In a survey drone's plug-on tail, this part takes a servo's rotation across the joint and turns it into the pull of a pushrod. Distances run outward from the joint face along the shaft: the servo's horn carries two 1.5 mm steel pins, 9.5 mm apart, that project 3.4 mm, and a central screw head 4.4 mm across that projects 1.2 mm; a 1.2 mm wall has a 13.1 mm hole round them; a 3 x 20 mm steel pin, fixed in this part, runs in a bearing centred at 19 mm, whose end face is at 15.2; and the rod's ball, on an M2 stud 4 mm long to its centre, moves in the plane at 19 mm on a 17 mm radius, from where the rod leans 12° outward to the control surface. The servo stalls at 0.3 N m, the joint is made blind and often, play shows at the control surface, and two per aircraft make 4,000 a year.

Steel pins slide in and out of this part at every assembly, so I choose acetal, which wears well and runs dry, injection moulded along the shaft's axis.

Two forks, 5.2 mm wide, reach through the wall's hole. Their slots are 1.55 mm wide and radial, so an error in the pins' spacing does no harm, and they flare at the mouth to find the pins. At stall each pin pushes with 0.3 N m / 9.5 mm = 32 N. Over the 2.3 mm of straight slot that is about 9 MPa.

A recess 5.2 mm across clears the screw head by 0.4 mm all round and 0.6 mm at its end. The pivot's bore is moulded undersize and reamed to 2.97 mm, a press fit on the 3 mm pin.

The arm is 2 mm thick and ends at 15 mm, which puts the ball in the bearing's plane, so the rod's pull across the shaft doesn't tip the lever. Its lean does, a little: at stall the pull is 0.3 N m / 17 mm = 18 N, and the lean adds 4 N along the shaft, which tips the lever with 64 N mm. The forks, 17 mm from the bearing, hold that with 2 N more on a pin, which takes its slot to about 10 MPa. Two small ribs face the wall with 0.2 mm to spare and limit the end float.

The part in CadQuery (millimetres):

```python
"""Tail lever. The two steel pins of the servo's round horn enter its forks, whose radial slots take up any error in their pitch."""

import cadquery as cq

LID = 1.2
BLADE = 2
LEVER_X = 13
LEVER_L = 17
LEVER_D = 7.6
PIVOT = (3, 20)
PIVOT_X = 1.8
LEVER_BORE = PIVOT[0] - 0.03
CORE_STOCK = 0.3
ROUND_HORN = 13
FORK_W, FORK_SLOT, FORK_ROOT, FORK_DEEP = 5.2, 1.55, 3.5, 4  # the lever's two forks, which take the pins


def across(x):
    return cq.Workplane("YZ", origin=(x, 0, 0))


def inward(x):
    """Its normal points to -x, its local axes are z and y."""
    return cq.Workplane("ZY", origin=(x, 0, 0))


def station(y):
    """Its normal points to -y."""
    return cq.Workplane("XZ", origin=(0, y, 0))


def cored_tail_lever():
    """As it leaves the mould. It turns about x; its two ribs face the wall round the pins, and its inner end clears the horn's screw."""
    depth = LEVER_X - 0.3
    forks = (
        inward(LEVER_X).circle(ROUND_HORN / 2).extrude(depth, taper=0.6)
        .intersect(inward(LEVER_X).rect(FORK_W, ROUND_HORN + 1).extrude(depth, taper=0.6))
    )
    hub = inward(LEVER_X).circle(LEVER_D / 2).extrude(depth, taper=0.6)
    rib = cq.Sketch().rect(ROUND_HORN + 3, 1.8).vertices().fillet(0.5)
    ribs = inward(LEVER_X).placeSketch(rib).extrude(LEVER_X - LID - 0.2, taper=0.6)

    blade = (
        across(LEVER_X)
        .polyline([(-6.5, 0), (6.5, 0), (3.1, LEVER_L), (-3.1, LEVER_L)]).close()
        .extrude(BLADE)
        .union(across(LEVER_X).circle((ROUND_HORN + 3.2) / 2).extrude(BLADE))
        .union(across(LEVER_X).center(0, LEVER_L).circle(6.4 / 2).extrude(BLADE))
        .cut(across(LEVER_X).center(0, LEVER_L).circle(2.2 / 2).extrude(BLADE))
    )

    top = LEVER_X + BLADE
    lever = (
        forks.union(hub).union(ribs).union(blade)
        .cut(inward(top).circle((LEVER_BORE - CORE_STOCK) / 2).extrude(top, taper=0.6))
        .cut(across(0.3).circle(5.2 / 2).extrude(PIVOT_X - 0.3))
        .cut(inward(top).circle((LEVER_BORE + 1) / 2).extrude(0.7, taper=45))
    )

    side = [(0, FORK_SLOT / 2 + 0.7), (1.1, FORK_SLOT / 2), (FORK_DEEP, FORK_SLOT / 2), (LEVER_X, FORK_SLOT / 2 - 0.1)]  # flared at the mouth, and drafted beyond the pin
    slot = [*side, *((x, -z) for x, z in side[::-1])]
    for s in (-1, 1):
        lever = lever.cut(station(s * FORK_ROOT).polyline(slot).close().extrude(-s * ROUND_HORN / 2))
    return lever


result = cored_tail_lever().cut(across(0).circle(LEVER_BORE / 2).extrude(LEVER_X + BLADE))  # reamed
```
